We need a cover for the battery of a grill cleaning robot, which owners also use to lift the machine (1 kg). Volume is 50,000 a year.

Take the body's centre as origin, z from the grate. The lid continues a three-lobed plinth: lobe tips 82 mm out at 90°, 210° and 330°, lobe radius 23 mm, waist 46 mm, all at z 68, sides leaning in 1.5°. The seam is flat at z 75.5 out to radius 58, then falls toward the lobes with a crown of 245 mm radius. At the lobes a rim on the plinth, 2.6 mm in from its outline and 1.8 mm high, locates the cover.

Under it lies the battery, its top at z 83.8, with a loose 30 x 44 x 5 mm foam pad on it, centred at (0, −2.5), to be squeezed by 1 mm. One 2.9 mm screw enters a boss at (0, 74), top z 73.4. Two slots in the deck, 14.8 mm long and 3 mm wide at y −3, have their outer edges at x ±27.7 and their undersides at z 73.1.

A 72 x 53 mm oval badge, 0.5 mm thick, goes on top. Nothing may rise above z 105.

One screw sits at the far lobe, so something else must hold the front: two hooks, 14 mm wide, whose barbs catch 0.75 mm under the deck. They are ramped at 45°, so that the lid pulls off once the screw is out. A 30° ramp would lock once friction reaches tan 30° = 0.58, and polycarbonate on itself has about 0.54 to 0.66; 45° locks only at 1.0. With arms about 15 mm long and 1.6 mm thick, the two hooks still hold about 50 N at a friction of 0.54, five times the machine's weight.

It is moulded in polycarbonate, with 2.4 mm walls under a crown of 245 mm radius, which the badge tops at z 91.8. Openings above the barbs let plain blades of the mould form them, with no slides. The badge covers these openings; its recess is 0.7 mm deep, which keeps the badge's edge below the surface.

For lifting, a disc stands about 12 mm out of each hollow side as a finger ledge, cored from below. The inner faces of these pockets start on the sides' outline at the seam and lean 1.5° against the sides, so that the pockets narrow upward and the mould draws out. Leaning with the sides, they would make an undercut of up to 0.1 mm. The wall beside them is 2.4 mm at the seam and 2.6 mm at the pockets' tops; faces 2 mm further out would leave over 4 mm.

Inside, a flat at z 87.8 backs the whole foam pad and squeezes it to 4 mm. Low ribs keep it from wandering. The screw's head sinks into a 9 mm well with a 2 mm floor.

The model, in CadQuery:

```python
"""Lid."""

import math
import cadquery as cq

WALL = 2.4
LOBES = (90, 210, 330)
LOBE_TIP, LOBE_R, WAIST, LOBE_Z, LOBE_DRAFT = 82, 23, 46, 68, 1.5
LID_Z, LID_R, LID_EDGE = 92, 245, 5
DECK_Z, LEDGE_R, LEDGE_Z, LEDGE_CROWN_R = 75.5, 58, 87.2, 190
LID_HOLE_Y, LID_HOLE_D, LID_BOSS_Z, LID_HOLE_FLOOR = 74, 9.2, 73.4, 2
BADGE_A = 36
BADGE_B = 26.5
BADGE_SINK = 0.7
BADGE_PLAY = 0.3
HOOK_X, HOOK_Y, HOOK_W, HOOK_T, HOOK_BARB, HOOK_LEAD, HOOK_RAMP = 27.6, -3, 14, 1.5, 0.75, 3.6, 45
GATE_FLAT_Z = 91.2  # a flat under the badge keeps the gate's stub clear of it
WELL_Z = 61
BATTERY_D = 18.8
BATTERY_Y = -2.5
CUSHION, CUSHION_SQUEEZE, FENCE_H = (30, 44, 5), 1, 2
BATTERY_Z = WELL_Z + CUSHION[2] - CUSHION_SQUEEZE
LID_SEAT_Z = BATTERY_Z + BATTERY_D + CUSHION[2] - CUSHION_SQUEEZE
CLEAR_D = 3.2


def tan(angle):
    return math.tan(math.radians(angle))


def polar(radius, angle):
    return radius * math.cos(math.radians(angle)), radius * math.sin(math.radians(angle))


def turned(profile):
    """A profile of (radius, z) corners turned about z."""
    return cq.Workplane("XZ").polyline(profile).close().revolve(360, (0, 0, 0), (0, 1, 0))


def pin(d, start, end, draft=0.5):
    """A boss or core pin along z: d across at its start, narrowing toward its end."""
    return turned([(0, start), (d / 2, start), (d / 2 - abs(end - start) * tan(draft), end), (0, end)])


def rib(length, width, start, end, draft=0.5):
    """A block along z: length x width at its start, narrowing toward its end."""
    narrowing = 2 * abs(end - start) * tan(draft)
    return (
        cq.Workplane("XY", origin=(0, 0, start))
        .rect(length, width)
        .workplane(offset=end - start)
        .rect(length - narrowing, width - narrowing)
        .loft(ruled=True)
    )


def below(z):
    """All that lies under a level."""
    return cq.Workplane("XY").box(400, 400, z, centered=(True, True, False))


def crown(apex, radius, reach=100, foot=20):
    """All that lies under a spherical crown."""
    height = lambda r: apex - radius + math.sqrt(radius ** 2 - r * r)
    return (
        cq.Workplane("XZ")
        .moveTo(0, apex)
        .threePointArc((reach / 2, height(reach / 2)), (reach, height(reach)))
        .lineTo(reach, foot)
        .lineTo(0, foot)
        .close()
        .revolve(360, (0, 0, 0), (0, 1, 0))
    )


def lid_crown(inset):
    return crown(LID_Z - inset, LID_R - inset)


def lobed(inset=0, foot=45):
    """The three-lobed column that plinth and lid share, with its draft."""
    centre = LOBE_TIP - LOBE_R
    hollow = (centre ** 2 + WAIST ** 2 - centre * WAIST - LOBE_R ** 2) / (2 * LOBE_R - 2 * WAIST + centre)
    grow = (LOBE_Z - foot) * tan(LOBE_DRAFT) - inset

    def blend(lobe, side):
        start = cq.Vector(*polar(centre, lobe))
        point = start + (cq.Vector(*polar(WAIST + hollow, lobe + 60 * side)) - start).normalized() * (LOBE_R + grow)
        return point.x, point.y

    outline = cq.Workplane("XY", origin=(0, 0, foot)).moveTo(*blend(LOBES[0], -1))
    for lobe in LOBES:
        outline = (
            outline
            .threePointArc(polar(LOBE_TIP + grow, lobe), blend(lobe, 1))
            .threePointArc(polar(WAIST + grow, lobe + 60), blend(lobe + 120, -1))
        )
    return outline.close().extrude(LID_Z + 3 - foot, taper=LOBE_DRAFT)


def under_lid():
    """All that lies under the lid's seam: flat between the ledges, falling with the crown toward the lobes."""
    apex = DECK_Z + LID_R - math.sqrt(LID_R ** 2 - LEDGE_R ** 2)
    return crown(apex, LID_R).intersect(below(DECK_Z))


def cushion_fence(start, end):
    """Four low ribs round a loose cushion"""
    fence = cq.Workplane("XY")
    for side in (-1, 1):
        fence = fence.add(rib(1.7, 10, start, end).translate((side * (CUSHION[0] / 2 + 1.1), BATTERY_Y, 0)))
        fence = fence.add(rib(10, 1.7, start, end).translate((0, BATTERY_Y + side * (CUSHION[1] / 2 + 1.1), 0)))
    return fence.combine()


def oval(grow):
    return cq.Workplane("XY", origin=(0, 0, DECK_Z)).ellipse(BADGE_A + grow, BADGE_B + grow).extrude(20)


def ledge_disc(inset):
    """The disc whose edge stands out of the lid's three hollow sides as the grip ledges."""
    rim = LEDGE_R - 0.2 - inset
    draft = 2
    rounding = 0 if inset else 1.4
    radius = LEDGE_CROWN_R - inset
    centre_z = LEDGE_Z - LEDGE_CROWN_R
    foot = DECK_Z - 1 - centre_z

    # The rounding's centre, seen from the crown's centre
    reach = radius - rounding
    across = rim * math.cos(math.radians(draft)) + foot * math.sin(math.radians(draft)) - rounding
    angle = draft + math.degrees(math.acos(across / reach))
    x, y = polar(reach, angle)

    def on_rounding(direction):
        dx, dy = polar(rounding, direction)
        return x + dx, y + dy

    section = (
        cq.Workplane("XZ", origin=(0, 0, centre_z))
        .moveTo(0, radius)
        .threePointArc(polar(radius, (90 + angle) / 2), polar(radius, angle))
    )
    if rounding:
        section = section.threePointArc(on_rounding((angle + draft) / 2), on_rounding(draft))
    return section.lineTo(rim, foot).lineTo(0, foot).close().revolve(360, (0, 0, 0), (0, 1, 0))


def lid_cap(inset):
    return lobed(inset).intersect(lid_crown(inset)).faces("%SPHERE").edges().fillet(LID_EDGE - inset)


HOOK_CATCH = (HOOK_X + 0.1, DECK_Z - WALL - 0.05)


def hook_windows():
    """The openings over the hooks' barbs, which the badge covers. Their floors are the ramps by which the lid pulls off once its screw is out, too steep to lock by friction."""
    start, wide = HOOK_CATCH[1] - 1.5, 0.5
    window = (
        cq.Workplane("XY", origin=(HOOK_X + 1, HOOK_Y, start))
        .rect(2, HOOK_W + 0.6)
        .workplane(offset=LID_Z + 1 - start)
        .rect(2 + wide, HOOK_W + 0.6 + wide)
        .loft(ruled=True)
    )
    ramp = cq.Plane(origin=(HOOK_CATCH[0], 0, HOOK_CATCH[1]), xDir=(0, 1, 0), normal=(tan(HOOK_RAMP), 0, 1))
    above_ramp = cq.Workplane(ramp).rect(100, 100).extrude(50)
    return window.intersect(above_ramp).mirror("YZ", union=True)


def hooks():
    barb, catch = HOOK_CATCH[0] + HOOK_BARB, HOOK_CATCH[1]
    return (
        cq.Workplane("XZ", origin=(0, HOOK_Y, 0))
        .polyline([(HOOK_X - HOOK_T - 0.5, LID_Z - 3), (HOOK_X - HOOK_T + 0.2, catch - HOOK_LEAD), (HOOK_X - 0.3, catch - HOOK_LEAD),
                   (barb, catch - 1), (barb + 0.4, LID_Z - 3)])
        .close()
        .extrude(HOOK_W, both=True)
        .intersect(rib(10, HOOK_W + 0.3, LID_Z, catch - HOOK_LEAD - 1).translate((HOOK_X, HOOK_Y, 0)))
        .intersect(lid_crown(WALL - 0.5))
        .mirror("YZ", union=True)
    )


def lid_body():
    """The lid's outer body, with all that is sunk into it from above, before it is cut off at the seam."""
    return (
        lid_cap(0)
        .union(ledge_disc(0))
        .cut(oval(BADGE_PLAY).cut(lid_crown(BADGE_SINK)))
        .intersect(below(GATE_FLAT_Z))
        .cut(pin(LID_HOLE_D + 0.2, LID_Z - 5, LID_BOSS_Z + LID_HOLE_FLOOR, 1).translate((0, LID_HOLE_Y, 0)))
    )


def lid_room():
    room = (
        lid_cap(WALL)
        .cut(pin(LID_HOLE_D + 3.6, LID_Z, LID_BOSS_Z, 1).translate((0, LID_HOLE_Y, 0)))
        .cut(rib(LID_HOLE_D - 1, 6, LID_Z, LID_BOSS_Z, 1).translate((0, LID_HOLE_Y + 5, 0)))
        .intersect(below(LID_SEAT_Z))  # a flat that backs all of the foam pad
        .cut(cushion_fence(LID_Z, LID_SEAT_Z - FENCE_H))
    )
    # The ledges are cored from below. The column is turned over at the seam, so that the pockets narrow upward
    pockets = ledge_disc(2).cut(lobed().mirror("XY", (0, 0, DECK_Z)))
    screw_hole = pin(CLEAR_D + 0.05, LID_BOSS_Z - 1, LID_BOSS_Z + LID_HOLE_FLOOR).translate((0, LID_HOLE_Y, 0))
    return room.union(pockets).union(screw_hole)


def make_lid():
    return lid_body().cut(under_lid()).cut(lid_room()).union(hooks()).cut(hook_windows())


result = make_lid()
```
